In a small gripper, a bell crank turns the piston rod's stroke into a jaw's. All sizes are in mm from its pivot, at mid-stroke.

1. The pivot is a fixed, hardened 2.5 m6 pin.
2. The rod's axis lies 17 to one side. Its spool has a 3.5 gap between flanges of 10.6 diameter, with a 3.0 neck, level with the pivot. It moves 6.75 up and 6.75 down.
3. The jaw lies above. A cross slot, 4.0 wide, has working walls from 4.2 to 5.56 above the pivot, and must move 2.5 to each side.
4. The spool pushes with up to 88 N against 239 N at the jaw. Jaw and finger, 180 g, land at 0.16 m/s. The ratio should not change over the stroke.
5. Everything runs greased in a channel 5.5 wide, for millions of cycles.
6. As little backlash as the fits allow. Yearly need: 20,000.

The strokes fix the ratio: 6.75 to 2.5, or 2.7 to 1. I set the arms at right angles, 14.3 and 5.3 mm long, so both working lengths shrink alike as the lever swings 28 degrees each way, and the ratio holds.

It is a flat shape, so I laser cut it from 5 mm wear plate. At 450 HB it resists wear as delivered, and no hardening distorts it. One set-up on the mill then reams the pivot and finishes the outline, which keeps the arms true to the bore.

The tip is rounded to 3.47 mm and the head to 3.98 mm, for 0.03 and 0.02 mm of play. The tip's nose is cut at 15.35 mm from the pivot, 0.15 mm short of the spool's neck. Two hollows of 1.6 mm radius between hub and head let the head swing in its slot. The 2.35 mm waist they leave sees about 120 MPa at 239 N; landings need a test.

The model, in CadQuery:

```python
"""Lever."""

import math
import cadquery as cq

LEAD_IN = 0.3
STROKE = 13.5
JAW_STROKE = 5.0
LONG_ARM = 14.3
SHORT_ARM = LONG_ARM * JAW_STROKE / STROKE
LEVER_T, HUB_D, LEVER_R = 5.0, 5.0, 1.6
LONG_NECK, NOSE = 1.4, 1.05  # the tip ends so far past its centre, clear of the spool's neck
SPOOL_GAP, NOTCH_W = 3.5, 4.0  # what the lever's tip and head run in
TIP_PLAY, KNOB_PLAY, PIVOT_PLAY = 0.03, 0.02, 0.02
TIP_D, KNOB_D = SPOOL_GAP - TIP_PLAY, NOTCH_W - KNOB_PLAY
PIN_D = 2.5
LEVER_BORE = PIN_D + PIVOT_PLAY


def lever_outline(plane):
    """Bell crank about its pivot: the tip lies toward -x, the head toward +y. Two hollows that touch hub and head form its waist."""
    to_hub, to_knob = HUB_D / 2 + LEVER_R, KNOB_D / 2 + LEVER_R
    y = (to_hub**2 - to_knob**2 + SHORT_ARM**2) / (2 * SHORT_ARM)
    x = math.sqrt(to_hub**2 - y**2)
    hub_r = HUB_D / 2
    # where the neck's lower side runs into the hub
    a = 2 * math.atan((HUB_D - LONG_NECK) / 2 / LONG_ARM)
    # where the hollows touch hub and head
    hub_x, hub_y = x * hub_r / to_hub, y * hub_r / to_hub
    knob_x = x * KNOB_D / 2 / to_knob
    knob_y = SHORT_ARM + (y - SHORT_ARM) * KNOB_D / 2 / to_knob
    return (
        plane.moveTo(-LONG_ARM, -LONG_NECK / 2)
        .lineTo(-hub_r * math.sin(a), -hub_r * math.cos(a))
        .threePointArc((hub_r * math.sqrt(0.5), -hub_r * math.sqrt(0.5)), (hub_x, hub_y))
        .threePointArc((x - LEVER_R, y), (knob_x, knob_y))
        .threePointArc((0, SHORT_ARM + KNOB_D / 2), (-knob_x, knob_y))
        .threePointArc((LEVER_R - x, y), (-x, y - LEVER_R))
        .lineTo(-LONG_ARM, LONG_NECK / 2)
        .close()
    )


base = cq.Workplane("XY", origin=(0, 0, -LEVER_T / 2))
tip = base.center(-LONG_ARM, 0).circle(TIP_D / 2).extrude(LEVER_T)
lever = lever_outline(base).extrude(LEVER_T).union(tip)

# the neck's corners at tip and hub
lever = (
    lever.edges("|Z")
    .filter(lambda e: e.Center().x < 0 and e.Center().y < 1)
    .fillet(LEVER_R)
)

result = (
    lever.intersect(base.circle(LONG_ARM + NOSE).extrude(LEVER_T))
    .faces(">Z")
    .workplane(origin=(0, 0, 0))
    .cskHole(LEVER_BORE, LEVER_BORE + 2 * LEAD_IN, 90)
)
```
